Spray must not enter the drone's electronics bay between its floor plate and the canopy that drops over it. Close that gap.

- The plate is 2.28 mm thick and has twelve sides: 181 mm from the centre to the six arm flats, 178 mm to the six flats between, corners rounded at 20 mm.
- The canopy's inner wall stands at 189.7 mm and 182.7 mm from the centre at the same flats, with corners of about 38 mm. It leans in 2° toward the top.
- The canopy is lowered from above and comes off for service.
- Six posts, 8 mm wide, stand on the plate at the middle of the nearer flats. They reach 4.6 mm past its edge, almost to the canopy, so nothing may rise above the plate's top there.
- A 2 mm lamp lead must pass upright through the gap, 181 mm from the centre on one of the nearer flats and 29 mm off its middle. The lamp at its lower end clips to the canopy's rim; its upper end has a 6 mm plug.
- Exposure: pesticide, fertiliser, washing jets.
- 200 a year.

The gap is 8.7 mm at the arm flats and only 4.7 mm between them, so a stock strip of one width would be loose or jammed. A single ring cut to both outlines follows it, and has no joint to leak.

Closed-cell foam doesn't soak up the spray. A steel-rule die cuts the ring from 4.76 mm sheet in one stroke and pierces the lead's hole with it.

The inside matches the plate's edge, where it is glued. The outside is 1.8 mm larger than the canopy's inner wall: the foam is squeezed from 6.5 to 4.7 mm at the near flats and from 10.5 to 8.7 mm at the arm flats. The foam is about twice as thick as the plate, so it has a taller band against the wall. Its top is glued flush with the plate's top, to clear the posts, and it hangs 2.5 mm below the plate. The 2.2 mm hole fits closely round the 2 mm lead.

A closed hole would let neither the 6 mm plug nor the lamp through. So the die has one more rule: a plain cut, 2.3 mm long, from the hole straight to the outside edge. The lead slips in sideways before the canopy is lowered, and the squeezed foam closes the cut. The rule takes no foam away; the model shows the cut 0.1 mm wide only to make it visible.

The model, in CadQuery:

```python
"""Hub seal. A ring of closed-cell foam on the lower plate's edge, which the canopy squeezes. The lamp's lead passes through it.
z = 0 is the ring's underside, 2.48 mm below the plate's; its top is flush with the plate's top."""

from math import radians, tan
import cadquery as cq

ARM_Z = 490  # arm axes over the floor
PLATE_T = 2.28
HUB_GAP = 48  # between the plates
LOWER_Z = ARM_Z - HUB_GAP / 2 - PLATE_T
PLATE_ARM = 181
LOWER_SIDE = 178
PLATE_CORNER = 20
SKIN = 2
CANOPY_Z, CANOPY_ARM, CANOPY_SIDE, CANOPY_CORNER, CANOPY_DRAFT = 455, 192, 185, 40, 2
HUB_SEAL_T = 4.76
HUB_SEAL_SQUEEZE = 1.8
LAMP_AT = (270, 29)
LAMP_LEAD_HOLE = 2.2
LAMP_LEAD_IN = 3.6
LAMP_LEAD_CUT = 0.1  # as modelled; the die makes it with a single rule, which takes no foam away


def twelve_sides(to_arm, to_side, corner, height):
    arms = cq.Workplane("XY").polygon(6, 2 * to_arm, circumscribed=True).extrude(height)
    sides = cq.Workplane("XY").transformed(rotate=(0, 0, 30)).polygon(6, 2 * to_side, circumscribed=True).extrude(height)
    return arms.intersect(sides).edges("|Z").fillet(corner)


def on_wall(angle, along, z, to_flat=CANOPY_SIDE):
    """A place on the outside of the canopy's wall; its z axis looks outward."""
    reach = to_flat - (z - CANOPY_Z) * tan(radians(CANOPY_DRAFT))
    return (
        cq.Location((0, 0, 0), (0, 0, 1), angle)
        * cq.Location((reach, along, z))
        * cq.Location((0, 0, 0), (0, 1, 0), 90 - CANOPY_DRAFT)
    )


LAMP = on_wall(*LAMP_AT, CANOPY_Z)
HUB_SEAL_INSET = SKIN + (LOWER_Z - CANOPY_Z) * tan(radians(CANOPY_DRAFT)) - HUB_SEAL_SQUEEZE
HUB_SEAL_INSIDE, HUB_SEAL_OUTSIDE = (PLATE_ARM, LOWER_SIDE, PLATE_CORNER), [size - HUB_SEAL_INSET for size in (CANOPY_ARM, CANOPY_SIDE, CANOPY_CORNER)]
LAMP_LEAD = (LAMP * cq.Location((CANOPY_Z - LOWER_Z, 0, -LAMP_LEAD_IN))).toTuple()[0]

at_lead = cq.Workplane("XY", origin=(LAMP_LEAD[0], LAMP_LEAD[1], 0))
lead_hole = at_lead.circle(LAMP_LEAD_HOLE / 2).extrude(HUB_SEAL_T)
# from the hole to the outside edge, so that the lead slips in sideways
lead_cut = at_lead.transformed(rotate=(0, 0, LAMP_AT[0])).box(
    2 * HUB_SEAL_T, LAMP_LEAD_CUT, 3 * HUB_SEAL_T, centered=(False, True, True)
)

seal = (
    twelve_sides(*HUB_SEAL_OUTSIDE, HUB_SEAL_T)
    .cut(twelve_sides(*HUB_SEAL_INSIDE, HUB_SEAL_T))
    .cut(lead_hole)
    .cut(lead_cut)
)

result = seal
```
